Second reduction gear of a model servo. It turns on a fixed 2 mm steel pin whose support stands up into the gear's own space. Datum: pin axis, z = 0 at the deck; mm.

- Support: within radius 4.9 up to z 4.8, then a boss of 5.2 diameter up to z 9.6, on which the gear rests. An upper boss limits it at z 19.4.
- Driven at 13 mm by an acetal pinion: 12 teeth, module 0.4, 20°, shift +0.4, z 2.6 to 6.15; ratio 53:12.
- A wheel, radius 10.2, turns below z 2.6.
- Drives at 13 mm a wheel of 42 teeth, module 0.5, shift -0.4, z 14.35 to 18.85; ratio 4.2:1.
- That wheel's own pinion comes within 8.5 of the pin from z 6.6 up.
- Stall torque 67 mN m; 430 rpm.
- Grease, -10 to 50 °C; 30,000 a year.

The support fills the middle of the gear just where its wheel must lie, so the gear becomes a hat. The 53-tooth wheel is the brim at z 3.35 to 5.85, and a dome rises over the support. Its inside radius is 5.4 mm at the mouth. Outside it is 6.6 mm, 1.9 mm clear of the neighbouring pinion.

Above the boss there is room for a bore 9.5 mm long, which steadies the wide brim below. It is reamed to 2.03 mm.

Acetal is moulded with dome and bore in the core. A dish 1 mm deep in the brim leaves a 1.5 mm web, close to the dome's 1.3 mm wall.

The upper pinion has 10 teeth, shifted +0.4 against undercut. They carry 67 / 2.5 = 27 N over 4.5 mm. They start 0.75 mm below the mating wheel, on a plain neck. The brim's tips are 0.035 mm short, so that they still clear the driving pinion's round roots when warm.

CAD program (CadQuery, mm):

```python
"""Second gear. 53-tooth wheel, a dome that clears the pin's support, and a 10-tooth pinion on a plain neck. Here z = 0 is the wheel's underside, 3.35 above the deck."""

import math
import cadquery as cq


def polar(radius, angle):
    return radius * math.cos(math.radians(angle)), radius * math.sin(math.radians(angle))


LEAD_IN = 0.3
INSIDE_R = 0.4
STAGES = [(0.4, 10, 50, 2), (0.4, 12, 53, 2.5), (0.5, 10, 42, 4.5), (0.7, 10, 34, 7)]
PRESSURE_ANGLE, SHIFT = 20, 0.4  # the shift is in modules
BACKLASH = [(0, 0.08), (0, 0.08), (0.025, 0.035), (0, 0.05)]  # taken off pinion and wheel; least where it shows most at the horn
TIP_SHORTENING = [0, 0.035, 0.05, 0]  # off the wheel's tip radius: where acetal runs on acetal, the tips still clear the pinion's round roots when warm
FACES = [stage[3] for stage in STAGES]
PIN_D = 2
GEAR_BORE = 2.03  # reamed
SECOND_HUB_D = 4.1
HUB_H = 0.3
END_PLAY = 0.25
PAD_H = 0.25
THRUST_GAP = 0.05
WHEEL_GAP = 0.75  # between toothed rims that overlap in plan; end floats and tilt take up to 0.45 of it
FIRST_Z = PAD_H + THRUST_GAP + HUB_H  # undersides, from the deck
SECOND_Z = FIRST_Z + FACES[0] + WHEEL_GAP
OUTPUT_Z = SECOND_Z + FACES[1] + WHEEL_GAP
THIRD_WHEEL_Z = OUTPUT_Z + FACES[3] + WHEEL_GAP
BOSS_Z = THIRD_WHEEL_Z + FACES[2] + HUB_H + END_PLAY
DOME_R, DOME_WALL, DOME_CORNER = 5.3, 1.3, 1
DISH = 1
SECOND_DISH_R = 8.8
HOOD_BOSS_TOP = 9.6


def section(points, y=0, x=0):
    """Half the section of a round feature on an upright axis at x, y; a corner is (radius, height) or (radius, height, fillet)."""
    corners = [point[:2] for point in points]
    half = cq.Sketch().polygon(corners + corners[:1])
    for point in points:
        if len(point) == 3:
            corner = cq.selectors.NearestToPointSelector((point[0], point[1], 0))
            half = half.reset().vertices(corner).fillet(point[2])
    return cq.Workplane("XZ", origin=(x, y, 0)).placeSketch(half.reset())


def pin_hole(mouth, floor, diameter=PIN_D, lead_in=0.2):
    """Corners of a hole with a lead-in at its mouth."""
    way = math.copysign(lead_in, floor - mouth)
    return [(0, mouth), (diameter / 2 + lead_in, mouth), (diameter / 2, mouth + way), (diameter / 2, floor), (0, floor)]


def tip_radius(module, count, shift):
    return module * (count / 2 + 1 + shift)


def teeth(module, count, shift, z, turn, backlash, shortening=0):
    """An involute spur gear at height z, with full round roots that run into the flanks without a notch; its first tooth points at the angle turn."""
    angle = math.radians(PRESSURE_ANGLE)
    pitch = module * count / 2
    base, tip, root = pitch * math.cos(angle), tip_radius(module, count, shift) - shortening, pitch - module * (1.25 - shift)
    involute = lambda a: math.tan(a) - a
    thickness = module * (math.pi / 2 + 2 * shift * math.tan(angle)) - backlash
    half = lambda r: math.degrees(thickness / (2 * pitch) + involute(angle) - involute(math.acos(min(base / r, 1))))
    step, foot = 360 / count, root
    for _ in range(6):
        gap = math.radians(step / 2 - half(foot))
        flank = math.acos(min(base / foot, 1)) + gap
        foot = (root + foot * math.sin(gap) * math.tan(math.pi / 4 - flank / 2)) / math.cos(gap)
    radii = [foot + (tip - foot) * k / 4 for k in range(5)]
    plan = cq.Workplane("XY", origin=(0, 0, z))
    for at in (turn + k * step for k in range(count)):
        plan = (
            plan.spline([polar(r, at - half(r)) for r in radii])
            .lineTo(*polar(tip, at + half(tip)))
            .spline([polar(r, at + half(r)) for r in reversed(radii)])
            .threePointArc(polar(root, at + step / 2), polar(foot, at + step - half(foot)))
        )
    return plan.close()


def pinion(stage, z, turn=-90):
    module, count, _, _ = STAGES[stage]
    return teeth(module, count, SHIFT, z, turn, BACKLASH[stage][0])


def wheel(stage, z):
    module, _, count, _ = STAGES[stage]
    return teeth(module, count, -SHIFT, z, -90 + 180 / count, BACKLASH[stage][1], TIP_SHORTENING[stage])


def dish(inner, outer, face, floor):
    """Corners of a ring-shaped recess in a wheel."""
    return [(inner, face), (inner + LEAD_IN, floor, INSIDE_R), (outer - LEAD_IN, floor, INSIDE_R), (outer, face)]


ceiling, top = HOOD_BOSS_TOP + THRUST_GAP - SECOND_Z, BOSS_Z - END_PLAY - SECOND_Z
crown, outer = ceiling + DOME_WALL, DOME_R + DOME_WALL
neck, neck_r = THIRD_WHEEL_Z - WHEEL_GAP - SECOND_Z, tip_radius(*STAGES[2][:2], SHIFT) + 0.1

dome = [(0, FACES[1]), (outer, FACES[1]), (outer - 0.2, crown, DOME_CORNER + DOME_WALL), (neck_r + 0.05, crown, INSIDE_R), (neck_r, neck), (0, neck)]
hollow = [(0, 0), (DOME_R + 0.1, 0), (DOME_R - 0.15, ceiling, DOME_CORNER), (0, ceiling)]

result = (
    wheel(1, 0).extrude(FACES[1])
    .union(section(dome).revolve())
    .union(pinion(2, neck).extrude(top - HUB_H - neck))
    .union(cq.Workplane("XY", origin=(0, 0, top - HUB_H)).cylinder(2 * HUB_H, SECOND_HUB_D / 2))
    .cut(section(hollow).revolve())
    .cut(section(dish(outer, SECOND_DISH_R, FACES[1], FACES[1] - DISH)).revolve())
    .cut(section(pin_hole(ceiling, top, GEAR_BORE)).revolve())
)
```
